This is the visible housing of a stick-on button pusher, 200,000 a year, for indoor use. It must look clean on front, top and sides and stay within 40 mm each way. Sizes run from the middle of its underside, x right, y back, z up. The module slides in from behind; it is 31.3 mm wide and high at y = -16 and 31.9 mm at y = 15.9. Two 1.7 by 6 mm thread-forming screws come from behind at x = ±10, z = 3.6, through a wall whose front is at y = -8.55.

An arm passes through the front: its beam is 7 mm wide and 3.2 mm thick, with its top moving from z = 20.5 to 32.5. Its 15.2 mm tall head must pass too, at the top end. A board's upper face at z = 32.05, from y = -11.5 back, must be kept down. On it, at x = y = 0, lies a foam disc, 12 mm across and 1.5 mm thick, to be squeezed to 1.1 mm under a touch spot that fingers can find. The back cover hooks into the floor with toes 4 mm wide at x = ±10, y = 13.8 to 14.8.

A white ABS moulding, cored from the back, gives five faces without a seam between pieces. Side slides form the outside, so the 34.5 mm cube needs no outer draft; the inside has 0.5°, which takes the side walls from 1.5 mm at the front to 1.2 mm at the back.

The slot is 8.4 mm wide and runs from z = 17.0 to 32.8, so the beam has 0.3 mm left at each end and the head passes through. Two bosses, tied to the floor, reach back to the screws, and no screw shows. Two rails end about 0.2 mm above the board.

A ring groove 0.35 mm deep marks the touch spot. A straight roof would scrape the foam off on assembly, so a ramp starts 0.26 mm above the free foam at the rim, which the rounded back edge brings forward to y = 16.6, and wedges it down. Two windows in the floor take the toes, with 0.25 mm of play at each side.

The model, in CadQuery:

```python
"""Shell."""

import math
import cadquery as cq

DRAFT = 0.5  # degrees
TAPER = math.tan(math.radians(DRAFT))
PLAY = 0.1  # between housing pieces
LEAD_IN = 0.3
RIB = 1.0
CUBE = 34.5
HALF = CUBE / 2
EDGE_R = 2.3
FRONT_WALL = 1.2
SIDE_WALL = 1.5  # at the front; the draft thins it to 1.2
FRONT = -HALF + FRONT_WALL
ROOM_R, ROOM_FLOOR_R = 0.8, 0.7
RING_D, RING_W, RING_DEPTH, RING_BLEND = 13.2, 1.6, 0.35, 0.6
SLOT_W, SLOT_R = 8.4, 0.6
RAIL_X, RAIL_L, RAIL_GAP = 13.0, 11.0, 0.15  # rails that keep the board down
RAMP_W, RAMP_START, RAMP_KNEE, RAMP_RIM = 13.0, 7.0, (15.0, 33.45), (17.0, 33.9)
STROKE = 12.0
RISE = 3.3
OVERRUN = 0.3  # from the firmware's limits, which are set on test, to the slot's ends
ARM_TOP = 29.2
BEAM_T = 3.2
GUIDE_TOP = CUBE - SIDE_WALL - PLAY
PILOT_D = 1.3
BOSS_R = 1.8
FRAME_SCREW_X, FRAME_SCREW_Z = 10.0, 3.6
CRADLE_T = 1.15
CHANNEL_Y = -7.4
CHANNEL_FRONT = CHANNEL_Y - CRADLE_T
TOE_X = 10.0
TOE_W = 4.0
TOE_FRONT = 13.8
TOE_BACK = 14.8
TOE_PLAY = 0.25
BOARD_T = 0.8
BOARD_Z = 31.25  # the face with the parts, which looks down


def across(y):
    """The workplane (-x, z) at y; it looks to the back."""
    return cq.Workplane(cq.Plane(origin=(0, y, 0), xDir=(-1, 0, 0), normal=(0, 1, 0)))


def wall_at(y):
    """The thickness of the shell's floor, roof and sides at y."""
    return SIDE_WALL - (y - FRONT) * TAPER


def rounded_cube():
    return cq.Workplane("XY").box(CUBE, CUBE, CUBE, centered=(True, True, False)).edges().fillet(EDGE_R)


def shell_room():
    """The shell's inside, which narrows from the open back to the front wall."""
    width = CUBE - 2 * wall_at(HALF)
    outline = cq.Sketch().rect(width, width).vertices().fillet(ROOM_R + SIDE_WALL - wall_at(HALF))
    return (
        cq.Workplane("XZ", origin=(0, HALF, HALF))
        .placeSketch(outline)
        .extrude(HALF - FRONT, taper=DRAFT)
    )


def toe_windows():
    """The holes in the shell's floor that the cover hooks into."""
    y0, y1 = TOE_FRONT - TOE_PLAY, TOE_BACK + PLAY
    return (
        cq.Workplane("XY")
        .pushPoints([(x, (y0 + y1) / 2) for x in (-TOE_X, TOE_X)])
        .rect(TOE_W + 2 * TOE_PLAY, y1 - y0)
        .extrude(SIDE_WALL)
    )


slot_top, slot_bottom = ARM_TOP + RISE + OVERRUN, ARM_TOP - BEAM_T + RISE - STROKE - OVERRUN
ring_r = (RING_W**2 / 4 + RING_DEPTH**2) / (2 * RING_DEPTH)

shell = rounded_cube().cut(shell_room())
shell = shell.faces("|Y").faces(">Y").edges().fillet(ROOM_FLOOR_R)

# touch ring
ring = (
    cq.Workplane("XZ")
    .moveTo(RING_D / 2, CUBE + ring_r - RING_DEPTH)
    .circle(ring_r)
    .revolve(360, (0, 0, 0), (0, 1, 0))
)
shell = shell.cut(ring).faces(">Z").edges("%CIRCLE").fillet(RING_BLEND)

# ramp for the touch foam
ramp = (
    cq.Workplane("YZ")
    .polyline([
        (RAMP_START, GUIDE_TOP), (HALF, GUIDE_TOP), (HALF, RAMP_RIM[1]), RAMP_RIM, RAMP_KNEE,
        (RAMP_START, CUBE - wall_at(RAMP_START)),
    ])
    .close()
    .extrude(RAMP_W / 2, both=True)
)
shell = shell.cut(ramp).cut(toe_windows())

# the arm's slot
slot = (
    across(-HALF)
    .center(0, (slot_top + slot_bottom) / 2)
    .rect(SLOT_W, slot_top - slot_bottom)
    .extrude(FRONT_WALL + ROOM_FLOOR_R)
    .edges("|Y")
    .fillet(SLOT_R)
)
shell = shell.cut(slot)

# screw bosses, tied to the floor
for x in (-FRAME_SCREW_X, FRAME_SCREW_X):
    boss = (
        across(FRONT)
        .moveTo(x - BOSS_R, SIDE_WALL - 0.5)
        .lineTo(x + BOSS_R, SIDE_WALL - 0.5)
        .lineTo(x + BOSS_R, FRAME_SCREW_Z)
        .threePointArc((x, FRAME_SCREW_Z + BOSS_R), (x - BOSS_R, FRAME_SCREW_Z))
        .close()
        .extrude(CHANNEL_FRONT - FRONT, taper=DRAFT)
    )
    shell = shell.union(boss)
shell = (
    shell.copyWorkplane(across(CHANNEL_FRONT))
    .pushPoints([(-FRAME_SCREW_X, FRAME_SCREW_Z), (FRAME_SCREW_X, FRAME_SCREW_Z)])
    .cskHole(PILOT_D, PILOT_D + 2 * LEAD_IN, 90, depth=CHANNEL_FRONT - FRONT)
)

rail_bottom, rail_top = BOARD_Z + BOARD_T + RAIL_GAP, CUBE - 0.9
for x in (-RAIL_X, RAIL_X):
    rail = (
        across(FRONT)
        .moveTo(x, (rail_bottom + rail_top) / 2)
        .rect(RIB + 0.1, rail_top - rail_bottom)
        .extrude(RAIL_L, taper=DRAFT)
        .faces(">Y")
        .edges("<Z")
        .chamfer(0.5)
    )
    shell = shell.union(rail)

result = shell
```
